An installer sets a door's closing speed with a screwdriver, by throttling oil in a bore of the closer's body. Each closer has two such valves, so 400,000 are needed a year. Depths count from the body's end face.

- The bore is 7 mm to a depth of 8.5, threaded M6 x 0.5 to 16.5, then 5.5 mm to 24.5. It ends at the round edge of a 4.8 mm hole, 24.7 deep.
- Oil enters from the side through a 2 mm port, centred 15.5 deep in one bore and 22.3 in the other, and leaves through the 4.8 mm hole.
- The valve must shut that hole, meter finely within the first turn, and be able to clear it fully.
- After fitting, lugs fill the first 0.8 mm of the bore and leave 5.2 mm open; they must hold the valve in.
- An O-ring 4.5 x 1.5 keeps up to 70 bar from leaking out.

Fine metering asks for a slow taper on a fine thread. The tip tapers by 3 degrees a side, from 4.9 to 4.7 mm, and shuts where it meets the 4.8 mm edge. One turn of the 0.5 mm pitch then opens only 0.05 mm on the diameter.

Behind the taper the stem is waisted to 4 mm over 9.6 mm, so oil from either port can reach the edge along it. That lets one valve fit both bores.

The 6.9 mm head guides the valve and can't pass the lugs. Shut, it lies 2.5 mm deep, which leaves 1.7 mm of travel, about three and a half turns; the tip is then out of its hole. Its 4.6 mm groove squeezes the O-ring by 20%, and the ring's friction also holds the setting.

Free-cutting brass C360 suits a small piece turned from bar in this number. A slot 1.5 wide and 1 deep takes the screwdriver.

The part in OpenSCAD (millimetres):

```openscad
// Speed valve. Slot on z = 0; the slow taper meters the oil, and shuts on the edge of its reamed seat.

$fn = 96;
eps = 0.01;

VALVE_BORE = 7;
VALVE_M = 6;
VALVE_SEAT_D = 4.8;

NEEDLE_HEAD_D = 6.9;
NEEDLE_HEAD = 4.5;
GROOVE_D = 4.6;
GROOVE_AT = 1.7;
GROOVE_W = 2.1;
SLOT_W = 1.5;
SLOT_DEPTH = 1;

NEEDLE_RELIEF_D = 5;
NEEDLE_RELIEF = 6;
NEEDLE_THREAD = 11.4;
NEEDLE_NECK = 4.9;
NEEDLE_SEAT = 22.2;
NEEDLE_TIP = 1;
NEEDLE_TAPER = 3;

NEEDLE_WAIST_D = 4;  // lets the oil along the stem to the taper
NEEDLE_WAIST = 21;

TAPER = 2 * tan(NEEDLE_TAPER);

// (diameter, z) corners, from the tip up to the head
NEEDLE_OUTLINE = [
    [0, -NEEDLE_SEAT - NEEDLE_TIP],
    [VALVE_SEAT_D - NEEDLE_TIP * TAPER, -NEEDLE_SEAT - NEEDLE_TIP],
    [NEEDLE_NECK, (NEEDLE_NECK - VALVE_SEAT_D) / TAPER - NEEDLE_SEAT],
    [NEEDLE_NECK, -NEEDLE_WAIST],
    [NEEDLE_WAIST_D, -NEEDLE_WAIST],
    [NEEDLE_WAIST_D, -NEEDLE_THREAD],
    [NEEDLE_NECK, -NEEDLE_THREAD],
    [VALVE_M, 0.5 - NEEDLE_THREAD],
    [VALVE_M, -NEEDLE_RELIEF],
    [NEEDLE_RELIEF_D, -NEEDLE_RELIEF],
    [NEEDLE_RELIEF_D, -NEEDLE_HEAD],
    [NEEDLE_HEAD_D, -NEEDLE_HEAD],
    [NEEDLE_HEAD_D, -GROOVE_AT - GROOVE_W],
    [GROOVE_D, -GROOVE_AT - GROOVE_W],
    [GROOVE_D, -GROOVE_AT],
    [NEEDLE_HEAD_D, -GROOVE_AT],
    [NEEDLE_HEAD_D, -0.3],
    [NEEDLE_HEAD_D - 0.6, 0],
    [0, 0],
];

module needle() {
    rotate_extrude()
        polygon([for (p = NEEDLE_OUTLINE) [p[0] / 2, p[1]]]);
}

module slot() {
    translate([-VALVE_BORE / 2, -SLOT_W / 2, -SLOT_DEPTH])
        cube([VALVE_BORE, SLOT_W, SLOT_DEPTH + eps]);
}

difference() {
    needle();
    slot();
}
```
